The front of a cart's button box holds three standard 22 mm controls in a vertical row, and people may press them with 100 N. From the centre of the front they sit at +49, +4 and -49 mm; the middle one has a face plate 57 mm square, the others bezels of 29.5 mm, and their contacts reach 44 mm behind the front. The box behind is 80 mm wide, 175 mm high and 54 mm deep, with 3 mm walls and pilot holes for 2.9 mm screws at its corners, 66 x 161 mm apart. It works in dusty halls, and 100 a year are made.

At 100 a year a mould wouldn't pay, so the lid is printed in PA12 powder, which also forms the screw bosses in one piece. It is a shallow tray, 80 x 175 x 15 mm, whose 3 mm rim meets the box's wall through a gasket. The controls thus mount on the lid alone, and the 69 mm total depth leaves 25 mm less the box's back wall behind their contacts.

Three 22.3 mm holes take the controls. The 57 mm plate clears the upper bezel by 1.75 mm.

The face is 3 mm thick. As a strip over the 74 mm inner width, less the hole, it sees 100 x 74/4/78 = 24 MPa, about half of what PA12 bears.

Corner bosses have 3.3 mm holes with 7 mm counterbores 12 mm deep. Only 3 mm of plastic lies under each head, so a short 9.5 mm screw still bites 6.5 mm into the box. A 1 mm chamfer breaks the front edge.

A bare rim on the box's wall wouldn't keep dust out: printed edges can gape by a few tenths of a millimetre between screws 161 mm apart. The rim thus stands 1 mm short of the bosses, and a frame of soft closed-cell EPDM foam, 2 mm thick and 3 mm wide, is glued to it. The bosses still meet the box's, so the screws clamp plastic on plastic and squeeze the foam by 1 mm. Midway between them its push, about 0.3 N/mm on both sides together, bows the lid by 5 x 0.3 x 161^4/(384 x 1700 x 3100) = 0.5 mm; with a gape of 0.3 mm the foam is still squeezed by 0.2 mm. The screws lie inside the frame, and their heads close their holes.

On the soft foam the tray bears a push of 100 N as a beam between its bosses: 100 x 161/4/300 = 13 MPa at the rim, which PA12 bears easily.

The model, in CadQuery:

```python
"""Button box lid: the centre of its front is the origin, y is up, and the rim rises along z, toward the box.

CASE_Z (the front's centre) and BUTTONS are heights above the hall's floor.
"""

import cadquery as cq

OPERATOR_HOLE = 22.3
CASE, CASE_Z, CASE_WALL, CASE_R, LID_H = (175, 80, 69), 639, 3, 4, 15  # height, width, depth
CASE_SCREWS = (161, 66)
BOSS_D = 10
TAPPING_CLEAR = 3.3
GASKET_SEAT = 1  # for foam of 2, squeezed to half
BUTTONS = {"start": 688, "mode": 643, "speed": 590}


def shell(width, length, depth, wall, radius, screws):
    """An open box on z = 0 with a boss in each corner."""
    box = cq.Workplane("XY").rect(width, length).extrude(depth).edges("|Z").fillet(radius)
    bosses = (
        cq.Workplane("XY", origin=(0, 0, wall))
        .rarray(width, length, 2, 2)
        .rect(width - screws[0] + BOSS_D, length - screws[1] + BOSS_D)
        .extrude(depth)
        .edges("|Z")
        .fillet(BOSS_D / 2)
    )
    room = (
        cq.Workplane("XY", origin=(0, 0, wall))
        .rect(width - 2 * wall, length - 2 * wall)
        .extrude(depth)
        .cut(bosses)
    )
    return box.cut(room)


lid = shell(CASE[1], CASE[0], LID_H, CASE_WALL, CASE_R, CASE_SCREWS[::-1])
lid = lid.faces("<Z").edges().chamfer(1)

# the rim makes room for the gasket, the bosses still meet the box's
seat = (
    cq.Workplane("XY", origin=(0, 0, LID_H - GASKET_SEAT))
    .rect(CASE[1], CASE[0])
    .rect(CASE[1] - 2 * CASE_WALL, CASE[0] - 2 * CASE_WALL)
    .extrude(GASKET_SEAT)
)
lid = lid.cut(seat)

lid = (
    lid.faces("<Z")
    .workplane(origin=(0, 0, 0))
    .rarray(CASE_SCREWS[1], CASE_SCREWS[0], 2, 2)
    .cboreHole(TAPPING_CLEAR, 7, LID_H - 3)
)
lid = (
    lid.copyWorkplane(cq.Workplane("XY", origin=(0, 0, LID_H)))
    .pushPoints([(0, z - CASE_Z) for z in BUTTONS.values()])
    .hole(OPERATOR_HOLE)
)

result = lid
```
